Design the core that makes a thin ball bearing oval inside a harmonic gear. The bearing is 35.6 in the bore and 7.2 wide. It must be pushed out 0.3 mm in radius at two opposite places and drawn in 0.3 mm midway between them.

The core sits on a shaft nose of 28 mm, between a shaft step at its rear and a loose shim, 40 outside, at its front. These stand 9 mm apart. A key 2 mm wide and 8 long stands 0.8 proud of the nose. The bearing goes on from the front and needs a stop behind its inner ring, which is about 38.3 across outside when round; the stop must stay under 40, where the cage runs.

It turns at up to 6,000 rpm with 1.5 N m at peak, in grease. Yearly need: 300.

The seat is an ellipse, 36.21 mm across its long axis and 35.01 mm across the short one. That is the bearing's bore plus a 0.01 mm press, bent by 0.3 mm each way. A lathe leaves it round, so a turned C45 blank gets its ellipse on the mill, in the same set-up as the bore to keep the two concentric.

The seat is 7.3 mm long, which gives the 7.2 mm bearing 0.1 mm before the shim. Behind it a 38 mm rim, 1.7 mm thick, stops the inner ring and stays clear of the cage.

The keyway lies under the long axis, leaving 3.1 mm of steel above it; under the short axis it would be 2.5 mm. Peak torque loads the key with 1.5 / 0.014 = 107 N, which is little. The bore is 0.015 mm under the nose: a light press that centres the plug. The plug must also come off again for a change of gear. On the nose, which is hollow with a 22.4 mm bore, the press holds with about 13 MPa x 740 mm² x 0.12 = 1,150 N, and a shaft seal 0.8 mm behind the rim leaves no room for a puller's claws. So the front face has two M2 threads for draw screws, 6 mm deep, on a 32 mm circle, at 30° and 210° from the keyway; they leave 0.9 mm of steel on either side. Each screw pulls 1,150 / 2 = 575 N, which is 575 / 2.07 = 278 MPa in its thread; class 8.8 bears that.

The model, in CadQuery:

```python
"""Wave plug."""

import cadquery as cq

LIGHT_PRESS = 0.015  # of a ring that is only centred by it, and is held by shoulders
BEARING_PRESS = 0.01  # k5 seat
EDGE = 0.3  # broken edge
WAVE = 0.3  # how far the seat bends the bearing, outward on the long axis and inward on the short one
WAVE_BORE = 35.6
PLUG_L, PLUG_CAM_L, PLUG_RIM_D = 9, 7.3, 38  # the cam is milled, since the grinder makes only round faces
KEY_W = 2
KEYWAY_DEPTH = 1
DRAW_D, DRAW_THREAD, DRAW_PCD, DRAW_ANGLE = 2, 6, 32, 30  # two M2 threads in the front face, to draw the plug off the nose; the angle is from the keyway
DRAW_DRILL_D, DRAW_DRILL_DEPTH = 1.6, 7.2  # drilled three pitches beyond the thread
NOSE_D = 28
PLUG_BORE = NOSE_D - LIGHT_PRESS


def wave_axes(d):
    """Half axes of a circle that the wave generator has bent."""
    return d / 2 + WAVE, d / 2 - WAVE


plug = (
    cq.Workplane("XY")
    .ellipse(*wave_axes(WAVE_BORE + BEARING_PRESS))
    .extrude(PLUG_CAM_L)
    .faces("<Z")
    .edges()
    .chamfer(EDGE)
    .faces(">Z")
    .workplane()
    .circle(PLUG_RIM_D / 2)
    .extrude(PLUG_L - PLUG_CAM_L)
    .faces(">Z")
    .edges()
    .chamfer(EDGE)
    .faces(">Z")
    .workplane()
    .hole(PLUG_BORE)
)
plug = plug.edges("%CIRCLE").edges(cq.selectors.RadiusNthSelector(0)).chamfer(EDGE)

plug = plug.cut(
    cq.Workplane("XY").box(NOSE_D / 2 + KEYWAY_DEPTH, KEY_W, PLUG_L, centered=(False, True, False))
)
for d, depth in ((DRAW_D, DRAW_THREAD), (DRAW_DRILL_D, DRAW_DRILL_DEPTH)):
    plug = plug.cut(
        cq.Workplane("XY").polarArray(DRAW_PCD / 2, DRAW_ANGLE, 360, 2).circle(d / 2).extrude(depth)
    )

result = plug
```
